Background: on a mobile robot, coil springs press the driven wheels to the floor. Each spring surrounds a vertical post and pushes up against a retaining clip near the post's top. A part is needed between spring and clip, and it also ends the wheel's upward travel.

Measured down from the clip's underside:

- post 12 mm in diameter; clip 20 mm outside, open on one side
- spring 23 mm inside and 28 mm outside, its top end to lie 3 to 5 mm below the clip
- a rubber ring on the post, 19 mm outside, whose top must find a flat face at 12 mm
- upward force up to 350 N, shocks included
- the spring must stay centred, and must not scrape the post

It works dry, in peroxide fog. Yearly need: 600.

One turned piece does all three jobs. A flange 30 mm wide and 4 mm thick takes the spring's whole end. A 22 mm spigot below it centres the spring with 0.5 mm to spare on each side, and the spigot's end, 12 mm below the clip, is the face for the rubber ring. Its edge has a 1 mm chamfer, so the spring slips on.

Acetal needs no grease, doesn't rust and doesn't scratch the post. The 12.5 mm bore leaves it loose, so it goes on by hand before the clip.

The clip bears on about 160 mm², allowing for its opening: 350 N gives 2.2 MPa, which acetal bears easily. The shape has no cross holes or flats, so each piece is drilled, turned and parted off from bar in one clamping.

CAD program (CadQuery, mm):

```python
"""Spring guide. Under the post's clip: the spring's seat, and the wheel's upper stop."""

import cadquery as cq

POST_D = 12
GUIDE_FLANGE, GUIDE_SPIGOT, GUIDE_L = (30, 4), 22, 12  # the spring guide's seat, spigot and length

bore, (flange, thick) = POST_D + 0.5, GUIDE_FLANGE

result = (
    cq.Workplane("XY")
    .circle(flange / 2)
    .extrude(-thick)
    .faces("<Z")
    .workplane()
    .circle(GUIDE_SPIGOT / 2)
    .extrude(GUIDE_L - thick)
    .faces("<Z")
    .chamfer(1)
    .faces("<Z")
    .workplane()
    .hole(bore)
)
```
